The front bearing of a servo motor needs something to hold it in its housing and to carry the shaft seal. Stations are measured rearward from the motor's mounting face.

The housing has an M108 × 1.5 thread from station -3.2 to 8, inside the pilot; nothing may stand ahead of -3.2. The bearing's outer ring begins at 12. It is 100 mm across, and its face is solid down to 85. A circlip turns on the shaft from 10.2 to 12 and reaches 54 mm across. The shaft is 40 mm under the seal, and 45 from station 6.5 on. The seal is 40 × 52 × 7, lies from -1 to 6 and should be changeable from outside.

Thrust is at most 300 N. Coolant reaches the front. It must be tightened by hand tool from the front. 4,000 a year.

Everything here is round and concentric, so it is turned from heavy steel tube, then blackened against rust.

The piece is 15 mm long. The front 10.5 mm carry the thread, far more than 300 N needs, and the face ends 0.2 mm behind the pilot's. A nose, 99 outside and 88 inside, reaches on to station 12. It presses on the outer ring alone, and its recess leaves the circlip free to turn.

The seal's 52 mm seat is open to the front, so the seal can be drawn and replaced with the retainer in place. Behind it, a 1.5 mm lip stops the seal. The lip's 48 mm bore clears the shaft by 1.5 mm.

With no room for a hexagon ahead of the pilot, tightening is by pin spanner, in two circles of twelve dimples, 4 mm across and 2 deep. Locking compound, put all round the degreased thread, keeps the retainer from working loose and coolant from creeping in past it.

CAD program (build123d, mm):

```python
"""Bearing retainer. Z points to the rear, and z = 0 is its front face, at station -3."""

import math
from build123d import *

BREAK = 0.5  # lead-in on bores and spigots
THREAD_D = 108
FRONT_BEARING_AT = 12
SEAL, SEAL_AT = (40, 52, 7), -1
RETAINER_AT, RETAINER_T = -3, 10.5
RETAINER_NOSE, RETAINER_RECESS, RETAINER_LIP = 99, 88, 48
DIMPLE_RINGS, DIMPLES, DIMPLE_D, DIMPLE_DEPTH = (35, 46), 12, 4, 2
SCORE_R, SCORE_DEPTH = 49.5, 0.4
UP = (Align.CENTER, Align.CENTER, Align.MIN)


def rounded_corner(before, point, after):
    """Where the arc that rounds a corner (x, y, radius) starts, has its middle and ends; a plain corner stays one point."""
    corner = Vector(point[:2])
    if len(point) < 3:
        return [corner]
    a, b = ((Vector(p[:2]) - corner).normalized() for p in (before, after))
    half = math.acos(a.dot(b)) / 2
    reach, depth = point[2] / math.tan(half), point[2] / math.sin(half) - point[2]
    return [corner + a * reach, corner + (a + b).normalized() * depth, corner + b * reach]


def outline(points, plane=Plane.XY):
    """A closed sketch through (x, y) or (x, y, corner radius)."""
    corners = [rounded_corner(points[k - 1], p, points[(k + 1) % len(points)]) for k, p in enumerate(points)]
    with BuildSketch(plane) as sketch:
        with BuildLine():
            for last, corner in zip(corners[-1:] + corners, corners):
                if (corner[0] - last[-1]).length > 1e-6:
                    Line(last[-1], corner[0])
                if len(corner) == 3:
                    ThreePointArc(*corner)
        make_face()
    return sketch.sketch


def section(points):
    """Half an axial section through (radius, z), to be revolved."""
    return outline(points, Plane.XZ)


RETAINER_L, SEAL_SEAT = FRONT_BEARING_AT - RETAINER_AT, SEAL_AT + SEAL[2] - RETAINER_AT

rim, seal = THREAD_D / 2, SEAL[1] / 2
with BuildPart() as part:
    revolve(section([
        (seal, 1), (seal + BREAK, 0), (rim - 1, 0), (rim, 1), (rim, RETAINER_T - 1), (rim - 1, RETAINER_T), (RETAINER_NOSE / 2, RETAINER_T),
        (RETAINER_NOSE / 2, RETAINER_L - BREAK), (RETAINER_NOSE / 2 - BREAK, RETAINER_L), (RETAINER_RECESS / 2, RETAINER_L),
        (RETAINER_RECESS / 2, RETAINER_T), (RETAINER_LIP / 2, RETAINER_T), (RETAINER_LIP / 2, SEAL_SEAT), (seal, SEAL_SEAT),
    ]), Axis.Z)
    revolve(section([(SCORE_R - SCORE_DEPTH, 0), (SCORE_R + SCORE_DEPTH, 0), (SCORE_R, SCORE_DEPTH)]), Axis.Z, mode=Mode.SUBTRACT)
    # Dimples for the pin spanner
    for r in DIMPLE_RINGS:
        with PolarLocations(r, DIMPLES):
            Cylinder(DIMPLE_D / 2, DIMPLE_DEPTH, align=UP, mode=Mode.SUBTRACT)

result = part.part
```
